A folding propeller holds its two blades between a lower and an upper bar. This part fixes the distance between the bars.

- It stands round an M4 screw that clamps the bars together with up to 3 kN.
- Between the bars, at each blade's pivot, lie a nylon washer of 1.6 mm, the blade's eye of 11 mm and a rubber washer of 3 mm. The rubber must be squeezed by 0.4 mm, which sets the blade's friction.
- The pivot is 14.5 mm from the screw's axis, and the blade's eye, 10.5 mm in radius, turns past this part.
- A folded blade may come to rest against it.
- It spins at up to 5,100 rpm, outdoors.
- 1,200 a year.

Length is the size that matters: 1.6 + 11 + 3 - 0.4 = 15.2 mm. With a rigid stop of that length, the screw can be tightened fully and the rubber still gets its 0.4 mm.

The eye leaves 14.5 - 10.5 = 4 mm from the screw's axis, so the part must stay under 8 mm across. At 6.6 mm it clears the eye by 0.7 mm. The 4.2 mm bore slips over the screw.

That leaves a ring of 20 mm², which 3 kN loads to about 147 MPa. 6061-T6 bears this, and it is light on a spinning part. A plain sleeve is quickly turned, drilled and parted from 8 mm bar, with both faces square so that the bars stay parallel. Anodising protects it outdoors.

The model, in CadQuery:

```python
"""Bar spacer."""

import cadquery as cq

RUBBER_SQUEEZE = 0.4  # of a friction washer
BOSS_Z = 42
PROP_HUB_T = 6
ROOT_T = 11
BLADE_WASHER = (8.4, 16, 1.6)
BLADE_Z = BOSS_Z + PROP_HUB_T + BLADE_WASHER[2] + ROOT_T / 2
BLADE_DAMPER = (8.4, 16, 3)
DAMPER_Z = BLADE_Z + ROOT_T / 2 - RUBBER_SQUEEZE
TOP_BAR_Z = DAMPER_Z + BLADE_DAMPER[2]
BAR_SPACER = (4.2, 6.6, TOP_BAR_Z - BOSS_Z - PROP_HUB_T)  # sets the dampers' squeeze


def washer(bore, d, t):
    return cq.Workplane("XY").circle(d / 2).circle(bore / 2).extrude(t)


result = washer(*BAR_SPACER)
```
